- Holds 10 litres of farm chemicals under a spraying drone, with some air space.
- Datum: machine centre, z from the floor.
- Rests on two 16 mm bars along y, axes at x = ±163.4, z = 327.5.
- Four upright 18 mm legs stand at (±160, ±160); the tank lifts out upward between them.
- The frame's flat floor is at z = 492.5. Two foam pads under it, 10 thick and 18 x 230, lie at x = ±147 and hold the tank down.
- The pump lies below z = 250.
- Filling is from above, beyond the frame's edge at y = 185.
- Filler and outlet each take a neck with a 49.6 mm spigot, a 66 mm flange and a 76 mm cap. Breather and level sensor sit in 14 mm push-in seals.
- Up to 2.2 g in flight.
- 200 a year.

A closed hollow body of this size, at 200 a year, suits rotational moulding: the mould is simple and needs no core. HDPE stands up to farm chemicals and lets the necks be spin-welded. The wall is 3 mm, and the main edges are rounded to 12 mm so that the powder covers them evenly.

The lower part is a funnel. Its side flanks slope 23.5 degrees and lie directly on the bars, so no brackets are needed. The corners are cut to x + y = 305, which leaves 1.6 mm to each leg and guides the tank. The top at z = 486 squeezes the pads by 3.5 mm.

A spout carries the filler out to y = 226 at z = 424, with about 11 litres below it. The breather stands in a channel in the middle of the top, and two shallow ribs stiffen that face. The outlet is on the steep near slope; about 0.1 litre stays below its edge.

The model, in CadQuery:

```python
"""Tank."""

import math
import cadquery as cq

TANK_X, TANK_Y, TANK_TOP, TANK_WAIST, TANK_FLOOR, TANK_EDGE, TANK_WALL = 170, 154, 486, 347, 282, 12, 3
TANK_CORNER = 305  # x + y on the corner faces, which the legs guide
SUMP_X, SUMP_FRONT, SUMP_BACK = 36, -64, -28
BULGE_W, BULGE_EDGE, BULGE_FRONT, BULGE_TOP, BULGE_FOOT = 116, 10, -180, 484, 356
BAND_W, BAND_FRONT, BAND_H = 270, -166, 22
SPOUT_END, SPOUT_TOP, FILLER_Y = 272, 424, 226  # filler on the far side, with 11 litres below it
TANK_BLEND, RIB_Y, RIB_R, RIB_DEPTH = 3, (-70, 70), 30, 5  # two shallow ribs stiffen the top and drain to the flanks
VENT_FLAT, VENT_DEPTH = 22, 6  # the breather stands in a channel in the middle of the top, which stays dry at any tilt of flight
DRAIN_UP, LEVEL_UP = 40, 40
TANK_HOLE, LEVEL_HOLE = 50, 14


def rod(diameter, low, high, at):
    """A round body on that plane's z, from low to high."""
    return cq.Workplane(at).workplane(offset=low).circle(diameter / 2).extrude(high - low)


CORE_X, CORE_Y, CORE_FLOOR = TANK_X - TANK_EDGE, TANK_Y - TANK_EDGE, TANK_FLOOR + TANK_EDGE


def slope(low, high):
    """Along and outward on a funnel face between two points of the tank's core."""
    along = (cq.Vector(high) - cq.Vector(low)).normalized()
    return along, (along * along.z - cq.Vector(0, 0, 1)).normalized()


def on_funnel(low, high, up):
    along, out = slope(low, high)
    return cq.Plane(cq.Vector(low) + along * up + out * TANK_EDGE, cq.Vector(1, 0, 0), out)


DRAIN = on_funnel((0, SUMP_FRONT, CORE_FLOOR), (0, -CORE_Y, TANK_WAIST), DRAIN_UP)
LEVEL = on_funnel((0, SUMP_BACK, CORE_FLOOR), (0, CORE_Y, TANK_WAIST), LEVEL_UP)
FILLER = cq.Plane.named("XY", (0, FILLER_Y, SPOUT_TOP))
TANK_VENT = cq.Plane.named("XY", (0, 0, TANK_TOP - VENT_DEPTH))


def grown(core, radius):
    """The core with a skin of that thickness, rounded on all its edges."""
    shells = core.solids().val().shell([], radius).Shells()
    return cq.Solid.makeSolid(max(shells, key=lambda shell: shell.Area()))


def swollen(profile, width, edge, wall):
    """A block across the tank with all its edges rounded, from the profile of its core in y and z."""
    core = (
        cq.Workplane("YZ")
        .workplane(offset=edge - width / 2)
        .polyline(profile)
        .close()
        .extrude(width - 2 * edge)
    )
    return grown(core, edge - wall)


def tank_body(wall):
    """The tank's outside, or with a wall the room inside it."""
    top, foot, e = TANK_TOP - TANK_EDGE, BULGE_FOOT + BULGE_EDGE, BULGE_EDGE
    core = (
        cq.Workplane("XY")
        .workplane(offset=CORE_FLOOR)
        .rect(2 * CORE_X, 2 * CORE_Y)
        .extrude(top - CORE_FLOOR)
        .edges("|Z")
        .chamfer(CORE_X + CORE_Y - TANK_CORNER + TANK_EDGE * math.sqrt(2))
    )
    for view, half, near, far in (("XZ", CORE_X, -SUMP_X, SUMP_X), ("YZ", CORE_Y, SUMP_FRONT, SUMP_BACK)):
        funnel = (
            cq.Workplane(view)
            .workplane(offset=-TANK_X)
            .polyline([(near, CORE_FLOOR), (far, CORE_FLOOR), (half, TANK_WAIST), (half, top), (-half, top), (-half, TANK_WAIST)])
            .close()
            .extrude(2 * TANK_X)
        )
        core = core.intersect(funnel, clean=True)

    inside, crown = TANK_Y - 24, TANK_TOP - 2 - e
    lumps = [
        swollen([(BULGE_FRONT + e, BULGE_TOP - e), (BULGE_FRONT + e, foot + 14), (2 - TANK_Y, foot), (-inside, foot), (-inside, BULGE_TOP - e)], BULGE_W, e, wall),
        swollen([(BAND_FRONT + e, crown), (BAND_FRONT + e, crown + 2 * e - BAND_H), (-inside, crown - BAND_H), (-inside, crown)], BAND_W, e, wall),
        swollen([(inside, foot), (TANK_Y - 2, foot), (SPOUT_END - e, SPOUT_TOP - 4 * e), (SPOUT_END - e, SPOUT_TOP - e), (inside, SPOUT_TOP - e)], BULGE_W, e, wall),
    ]
    body = cq.Workplane(obj=grown(core, TANK_EDGE - wall).fuse(*lumps).clean())

    def is_seam(edge):
        middle = edge.positionAt(0.5)
        return (
            abs(abs(middle.y) - TANK_Y + wall) < 0.01
            and abs(middle.x) < BULGE_W / 2
            and foot - e - 1 < middle.z < SPOUT_TOP + 1
        )

    body = body.edges().filter(is_seam).fillet(TANK_BLEND + wall)

    across = cq.Workplane("YZ").workplane(offset=-2 * TANK_X)
    ribs = (
        across.pushPoints([(y, TANK_TOP + RIB_R - RIB_DEPTH) for y in RIB_Y])
        .circle(RIB_R + wall)
        .extrude(4 * TANK_X)
    )
    channel = (
        across.center(0, TANK_TOP + RIB_R - VENT_DEPTH)
        .slot2D(VENT_FLAT + 2 * (RIB_R + wall), 2 * (RIB_R + wall))
        .extrude(4 * TANK_X)
    )
    return body.cut(ribs).cut(channel)


TANK_PORTS = [(FILLER, TANK_HOLE), (DRAIN, TANK_HOLE), (LEVEL, LEVEL_HOLE), (TANK_VENT, LEVEL_HOLE)]

tank = tank_body(0).cut(tank_body(TANK_WALL))
for place, diameter in TANK_PORTS:
    tank = tank.cut(rod(diameter, -TANK_WALL - 1, 1, place))

result = tank
```
